A metal tube crosses each polyethylene hull and carries it on the bridge's fore leg. We need the watertight housing between hull and tube, 40 a year.

Positions are from the hull's middle plane, outboard positive, in mm:
- Skins: outer faces at ±65, with a 38 hole inboard and a bevelled 34 hole outboard. The moulding's width varies a little.
- Tube: foot 32 across from −70 to −62, body 15.8 to +47, nose 11.8 to +55.
- On the nose: a 17 washer, 3 thick, and an M6 cap head, tightened from outboard.
- Leg: its face is at −70.

The hull's roll puts 24 N m on the tube. The bolt's 8 kN must stay in the metal, also when the hull swells in the sun. The housing goes in from the inboard side.

The housing has to seal to polyethylene at both skins, so I turn it from HDPE and weld it.

It is pushed in until a 44 x 4 mm collar meets the inboard skin, where a fillet weld closes it. Outboard it stands 3 mm proud in the bevelled hole, so the weld there takes up the moulding's width. The collar ends 1 mm short of the leg.

Two places carry the tube: the inboard end of a 16 mm bore round its body, and a 12 mm bore, 7.2 long, round its nose. Both have 0.1 mm of play a side; the 32.4 mm recess, 7 deep, round the tube's foot has 0.2 mm and stays clear. With the first 7 mm of the body's bore bearing, the two places lie about 109 mm apart, so 24 N m becomes some 220 N at each. On the nose's bore that is 2.5 MPa.

The cup's floor lies 0.4 mm below the tube's nose. The washer therefore lands on metal, and the plastic can swell by that much before it is squeezed. The cup is 28 mm across, which passes washer and key.

The model, in CadQuery:

```python
"""Fore tunnel."""

import cadquery as cq

CHAMFER = 0.5
HULL_W = 130
CUP_D = 34
CUP_WALL = 3
TUNNEL_PROUD = 3
TUNNEL_D, TUNNEL_HEAD, TUNNEL_END, WELD_PLAY = 24, 38, 18, 0.2
COLLAR_D = 44
COLLAR_T = 4
TUBE_D, TUBE_FOOT, TUBE_NOSE, TUBE_STEP, TUBE_PLAY = 16, 32, 12, 8, 0.2
BOLT_SEAT, LEG_GAP, HULL_FLOAT = 55, 5, 0.4  # the gap clears collar and bead; the float lets the hull swell in the sun
TUBE_L = BOLT_SEAT + HULL_W / 2 + LEG_GAP
SLIP_T = 1.5
TUBE_SHIFT = (0, SLIP_T)  # fore and aft: a slip washer lies under the aft tube's foot

INBOARD, OUTBOARD = -HULL_W / 2, HULL_W / 2


def spool(start, end, waist, head, head_l, tail=None):
    """The outside of a tunnel: a waist with a head inboard, and maybe another outboard."""
    inboard = cq.Workplane("XY", origin=(0, 0, start))
    outboard = cq.Workplane("XY", origin=(0, 0, end))
    body = inboard.circle((waist - WELD_PLAY) / 2).extrude(end - start)
    body = body.union(inboard.circle((head - WELD_PLAY) / 2).extrude(head_l))
    if tail:
        body = body.union(outboard.circle((tail - WELD_PLAY) / 2).extrude(-TUNNEL_END))
    return body


def tunnel_stations(shift):
    """Along a tunnel: its collar's face, its outboard end, and the foot of its bolt tube."""
    return INBOARD - COLLAR_T, OUTBOARD + TUNNEL_PROUD, INBOARD - LEG_GAP + shift


def tunnel(mouth, shift, tail=None):
    """The bolt tube's bearing, so that no bridge bolt opens a leak. It is pushed in to its collar and hot-gas welded with 3 mm rod:
    a fillet round the collar, and outboard a run in the skin's bevel with a fillet over it, which takes up the moulding's width."""
    face, end, foot = tunnel_stations(shift)
    piece = (
        cq.Workplane("XY", origin=(0, 0, face))
        .circle(COLLAR_D / 2)
        .extrude(COLLAR_T)
        .union(spool(INBOARD, end, TUNNEL_D, TUNNEL_HEAD, TUNNEL_END, tail))
    )
    piece = (
        piece.faces("<Z")
        .workplane()
        .cboreHole(
            TUBE_D,
            TUBE_FOOT + 2 * TUBE_PLAY,
            foot + TUBE_STEP - face,
            foot + TUBE_L - TUBE_STEP + HULL_FLOAT - face,
        )
    )
    piece = piece.faces(">Z").workplane().cboreHole(TUBE_NOSE, mouth, end - foot - TUBE_L + HULL_FLOAT)
    piece = piece.edges("%CIRCLE").edges(">>Z[2]").edges(cq.selectors.RadiusNthSelector(0)).chamfer(CHAMFER)
    return piece.faces(">Z").edges(cq.selectors.RadiusNthSelector(-1)).chamfer(CHAMFER)


FORE_TUNNEL = (CUP_D - 2 * CUP_WALL, TUBE_SHIFT[0], CUP_D)

result = tunnel(*FORE_TUNNEL)
```
